Design the terminal bar that gathers the negative wires of six solar strings. Each string wire is 4 mm² in a ferrule and brings up to 15 A; one 25 mm² wire in a plain ferrule takes away 90 A. We want one spare place. All wires come from the right, and all clamping screws must be reached from the front.

The bar sits on an insulating base. Two M3 x 6 screws come up through the base's 1.5 mm floor, 17.6 mm either side of the bar's middle. A protective hood leaves room for a bar up to 10.4 mm wide and 78.4 mm long, with 28 mm of height for bar and screw heads together.

The place is dry but warm, about 30 K above the outside air. Yearly need: 4,000.

Brass C360 saws, drills and taps cleanly, and a straight bar needs no tool of its own. It is sawn to 10 x 18 x 78 mm and tinned for the contacts.

Eight ways at 8.8 mm fill the length. Seven have 4.5 mm cross holes with M4 screws from the front. The last, for the 25 mm² wire, has an 8.5 mm hole and an M6 screw. That hole lies 7 mm above the underside instead of 9 mm, so that 6.75 mm of thread is left above it.

The section through a string way is 180 - 45 - 27 = 108 mm², so 90 A is only 0.8 A/mm². Height is set by the threads, not by the current.

The M3 holes from below are 5.5 mm deep, for screws that enter 4.5 mm. At 17.6 mm from the middle they fall halfway between two ways and meet no wire hole.

The part in CadQuery (millimetres):

```python
"""Negative bar."""

import cadquery as cq

SCREW = 4
SMALL_SCREW = 3
BAR_WIDTH, BAR_LENGTH, BAR_H, WAYS, WAY_PITCH = 10, 78, 18, 8, 8.8
WAY, WAY_Z = 4.5, 9
MAIN_WAY, MAIN_WAY_Z, MAIN_SCREW = 8.5, 7, 6  # for 25 mm2 in a ferrule without collar
BAR_SCREWS, BAR_TAP = 4 * WAY_PITCH, 5.5  # two screws from inside the base
WAY_VS = [(i - (WAYS - 1) / 2) * WAY_PITCH for i in range(WAYS)]

bar = cq.Workplane("XY").box(BAR_WIDTH, BAR_LENGTH, BAR_H, centered=(True, True, False))
bar = (
    bar.faces(">X").workplane(origin=(0, 0, 0))
    .pushPoints([(v, WAY_Z) for v in WAY_VS[:-1]])
    .hole(WAY)
    .faces(">X").workplane(origin=(0, 0, 0))
    .pushPoints([(WAY_VS[-1], MAIN_WAY_Z)])
    .hole(MAIN_WAY)
)
bar = (
    bar.faces(">Z").workplane(origin=(0, 0, 0))
    .pushPoints([(0, v) for v in WAY_VS[:-1]])
    .hole(SCREW, BAR_H - WAY_Z)
    .faces(">Z").workplane(origin=(0, 0, 0))
    .pushPoints([(0, WAY_VS[-1])])
    .hole(MAIN_SCREW, BAR_H - MAIN_WAY_Z)
)
bar = (
    bar.faces("<Z").workplane(origin=(0, 0, 0))
    .pushPoints([(0, BAR_SCREWS / 2), (0, -BAR_SCREWS / 2)])
    .hole(SMALL_SCREW, BAR_TAP)
)

result = bar
```
